A household robot carries a small water tank. The user turns the robot over, fills the tank through a hole in its floor and closes the hole with this part.

- Tank wall: 2 mm thick, flat on the outside.
- Filling hole: 6 mm diameter. Take its centre on the outer face as datum.
- A second hole, 2.5 mm diameter, lies 10 mm to one side (Y -10). It must be closed at all times.
- A cleaning disc turns 4.6 mm outside the wall. Its raised rim, only 0.7 mm off the wall's plane, begins 7 mm from the filling hole's centre, square to the line of the two holes. Once fitted, the part may never touch it, even if the user has turned it carelessly. For filling, the user unclips the disc's cloth ring, which covers both holes; the raised rim stays.
- Air must get in as the water is used, but no water may run out at a head of up to 45 mm.
- It opens with wet fingers and no tool, hundreds of times, and must not get lost.
- 50,000 a year.

Silicone stretches over a bead and springs back for years, and it can be pressed in one piece with strap and tab.

The neck is 6.5 mm across in the 6 mm hole, so it seals by its own squeeze. Behind the wall a bead of 7.2 mm holds it. The neck is hollow, which lets the bead give way when pulled.

A strap leads to a stud in the second hole. It keeps the plug from being lost and stops the tab from turning into the disc's raised rim. The stud is 2.8 mm across with a 3.7 mm head, so it closes its hole and stays when the plug is pulled.

The tab lifts 1.8 mm off the wall for a fingertip. With its 1.2 mm thickness it stands out 3.0 mm, which leaves 1.6 mm to the disc.

Air enters through a 0.4 mm hole. With plain water, surface tension there holds back 4 x 0.072 / 0.0004 = 720 Pa, or 73 mm of water, against the 45 mm asked for.

CAD program (CadQuery, mm):

```python
"""Fill plug. A stud on a strap stays in the tank, so that the plug isn't lost and its tab can't turn into the disc's raised rim."""

import cadquery as cq

TANK_WALL = 2
FILL_D = 6
PLUG_W, PLUG_T, TAB_Y, TAB_W, TAB_LIFT = 9.6, 1.2, (5, 11), 6, 1.8
TETHER_Y, TETHER_W, TETHER_D = -10, 4.4, 2.5
BREATHER_D = 0.4


def turned(points, y=0):
    """An outline of (r, z) revolved about the vertical axis at y."""
    return cq.Workplane("XZ", origin=(0, y, 0)).polyline(points).close().revolve(360, (0, 0, 0), (0, 1, 0))


def oblong(y, length, width, r, z0, z1):
    return (
        cq.Workplane("XY", origin=(0, y, z0))
        .rect(length, width)
        .extrude(z1 - z0)
        .edges("|Z")
        .fillet(r)
    )


def tab_section(under):
    """The pull tab from the side, from its top face down by under; its end stands off the tank."""
    return (
        cq.Workplane("YZ")
        .polyline([(0, 0), (TAB_Y[0], 0), (TAB_Y[1], -TAB_LIFT), (TAB_Y[1], -TAB_LIFT - under), (TAB_Y[0], -under), (0, -under)])
        .close()
    )


r, stud = FILL_D / 2, TETHER_D / 2

tab = (
    tab_section(PLUG_T)
    .extrude(TAB_W / 2, both=True)
    .intersect(oblong(TAB_Y[1] / 2, TAB_W, TAB_Y[1], 2, -TAB_LIFT - PLUG_T, 0))
)
disc = cq.Workplane("XY", origin=(0, 0, -PLUG_T)).circle(PLUG_W / 2).extrude(PLUG_T)
plug = turned([(0, 0), (r + 0.25, 0), (r + 0.25, TANK_WALL), (r + 0.6, TANK_WALL + 0.4), (r - 0.4, TANK_WALL + 2), (r - 1.4, TANK_WALL + 2), (r - 1.6, 0.3), (0, 0.3)])
strap = oblong((TETHER_Y - TETHER_W / 2) / 2, TETHER_W, TETHER_W / 2 - TETHER_Y, TETHER_W / 2 - 0.1, -PLUG_T, 0)
tether = turned(
    [(0, 0), (stud + 0.15, 0), (stud + 0.15, TANK_WALL), (stud + 0.6, TANK_WALL), (stud + 0.6, TANK_WALL + 0.4), (stud - 0.5, TANK_WALL + 2), (0, TANK_WALL + 2)],
    TETHER_Y,
)
# lets air in as the water goes; its meniscus holds back 70 mm of water
breather = cq.Workplane("XY", origin=(0, 0, -PLUG_T)).circle(BREATHER_D / 2).extrude(PLUG_T + 0.3)

result = disc.union(tab).union(plug).union(strap).union(tether).cut(breather)
```
